Behind the door of our vacuum oven stands a panel that carries hinges and latch keeper and steadies the chamber's front. Positions: back from the cabinet front, from centre, up from the underside.

Its front face is 41 back. On it:
- hinge brackets, M6, 197 left, at 38, 60, 430 and 452 up
- keeper, M6, 193 right, 256 up
- control panel, M4, 110 each side, 77 up.

The chamber's rim, 334 square with 16 mm corners, passes through, centred 280 up. It can reach 210 °C and rise 1.2 mm. Four M6 screws hold its lugs behind 3 mm spacers, 188 each side at 190 and 370 up.

Control terminals and wires pass within 132 each side, 24 to 60 up. The base's floor is 2 up, its side flanges 16 high; M4 screws rise through it 56 back, 140 each side, and earth the panel to the base. The deck stands on that floor from 66 back. The cover's inside is 227.8 each side and 502.8 up. Front insulation, 12 mm thick, lines the panel's back round the rim; the chamber's other insulation begins 56 back.

The door weighs 7 kg; a 30 N push at its edge, 400 mm from the hinge, acts against the open stop. The keeper sees 52 N. Yearly need: 400.

The door sets the thickness. Its open stop puts 30 N × 0.4 m = 12 N·m into the hinge side, where only a 58 mm strip remains beside the rim. I use 3 mm DC01, laser cut and powder coated, with flanges on all four edges. The foot screws also earth the panel, so the nuts are pressed into bare steel, their threads are plugged for coating, and the foot's underside stays bare round both holes. How far that strip flexes still has to be tested.

The rim's opening is 338 mm square, a 2 mm gap all round. The hot rim rises by up to 1.2 mm, so if centred it does not touch the panel and heat it directly. The lug holes are 9 mm for M6, so the lugs can slide as well.

A second opening, 280 x 44 mm, passes the control wiring. The 47 mm bridge left between the two takes the control panel's screws.

Side and top flanges stay 1 mm inside the cover. The side flanges begin 2 mm above those of the base, and the narrower foot goes down between them to its two screws. Clinched nuts take the hinges, keeper and M4 screws, because their backs are shut in after assembly.

The model, in build123d:

```python
"""Front panel. x runs back from the cabinet front, y to the left of centre, z up from the bench, 20 mm below the cabinet's underside."""

from build123d import *

UP = (0, 0, 1)
DOWN = (0, 0, -1)
FRONT = (-1, 0, 0)
REAR = (1, 0, 0)
BOTH = (-1, 1)
CLINCH_M4 = 5.4
CLINCH_M6 = 8.7
DEPTH, WIDTH, HEIGHT, FOOT_H = 560, 458, 504, 20
SKIN, SHEET, PANEL_T, PLAY = 1.2, 2, 3, 1  # the housing goes over the chassis with this play a side
SIDE, TOP = WIDTH / 2, FOOT_H + HEIGHT
INNER = SIDE - SKIN - PLAY
AXIS = 300
BASE_H = 16
FLANGE = 20
FLOOR = FOOT_H + SHEET
RIM_X = 36
RIM_T = 11
RIM_HALF = 167
SHELL_X = RIM_X + RIM_T
SPACER_H = 3
LUG_Y = 188
LUG_Z = 90
MOUNT_HOLE = 9
PANEL_X = SHELL_X - SPACER_H - PANEL_T
DECK_X = (66, DEPTH - 2 * SKIN)
WOOL_X = (56, 548)
DOOR_Z = 186
PIVOT_X = 13
PIVOT_Y = 194
HINGE_T = 5
FOOT_BOLTS = (27, 49)
BUSH_FLANGE = 2
LATCH_Y = -188
KEEPER_OUT = 5
KEEPER_DOWN = 24
CONTROL_Z = 62
CONTROL_TOP = 90


def at(x, y, z, axis=UP):
    """A place whose z points along axis; its x is the product's x, or y if the axis lies along x."""
    return Plane((x, y, z), (0, axis[0], 0) if axis[0] else (1, 0, 0), axis).location


LUGS = [at(PANEL_X + PANEL_T, s * LUG_Y, AXIS + k * LUG_Z, REAR) * Rot(0, 0, 90 - 90 * s) for s in BOTH for k in BOTH]
PANEL_SCREWS = [at(PANEL_X + 15, s * 140, FOOT_H, DOWN) for s in BOTH]
CONTROL_SCREWS = [at(PANEL_X - SKIN, s * 110, CONTROL_TOP + 7, FRONT) for s in BOTH]
ARM = DOOR_Z + HINGE_T + BUSH_FLANGE
BUSHES = [at(PIVOT_X, PIVOT_Y, AXIS - ARM), at(PIVOT_X, PIVOT_Y, AXIS + ARM + 1, DOWN)]
BRACKETS = [BUSHES[0], at(PIVOT_X, PIVOT_Y, AXIS + ARM + 1 + HINGE_T)]
BRACKET_HOLES = [at(PANEL_X - PIVOT_X, 3, -z, REAR) for z in FOOT_BOLTS]
BRACKET_NUTS = [b * h for b in BRACKETS for h in BRACKET_HOLES]
KEEPER = at(PANEL_X, LATCH_Y - KEEPER_OUT, AXIS - KEEPER_DOWN, REAR)


def fold(plane, points, t, length):
    """Sheet of thickness t, bent at a radius of t along a centre line, centred on the plane."""
    here, *corners = map(Vector, points)
    with BuildPart() as strip:
        with BuildSketch(plane):
            with BuildLine():
                for corner, onward in zip(corners, corners[1:]):
                    start, end = (corner + (p - corner).normalized() * 1.5 * t for p in (here, onward))
                    TangentArc(start, end, tangent=Line(here, start) % 1)
                    here = end
                Line(here, corners[-1])
            trace(line_width=t)
        extrude(amount=length / 2, both=True)
    return strip.part


def channel(width, height, t):
    """Centre line of a U with these outside sizes."""
    x = (width - t) / 2
    return [(-x, height), (-x, t / 2), (x, t / 2), (x, height)]


def pierce(places, d):
    """Holes through the sheet that lies at these places."""
    with Locations(*places):
        Cylinder(d / 2, 14, mode=Mode.SUBTRACT)


m = PANEL_T / 2
x, lip, top, low = PANEL_X + m, WOOL_X[0], TOP - SKIN - PLAY - m, FOOT_H + BASE_H + 2
with BuildPart() as panel:
    add(fold(Plane.XZ, [(DECK_X[0] - 2, FLOOR + m), (x, FLOOR + m), (x, top), (lip, top)], PANEL_T, 2 * INNER - 5 * PANEL_T))
    add(fold(Plane.XY.offset((low + top - FLANGE) / 2), [(PANEL_X + u, y) for y, u in channel(2 * INNER, lip - PANEL_X, PANEL_T)], PANEL_T, top - FLANGE - low))
    with BuildSketch(Plane.YZ.offset(PANEL_X)):
        with Locations((0, AXIS)):
            RectangleRounded(2 * RIM_HALF + 4, 2 * RIM_HALF + 4, 18)  # a gap parts it from the hot rim; the front insulation shuts it
        with Locations((0, CONTROL_Z)):
            RectangleRounded(280, 44, 8)
    extrude(amount=PANEL_T, mode=Mode.SUBTRACT)
    pierce(LUGS, MOUNT_HOLE)
    pierce(BRACKET_NUTS + [KEEPER], CLINCH_M6)
    pierce(PANEL_SCREWS + CONTROL_SCREWS, CLINCH_M4)

result = panel.part
```
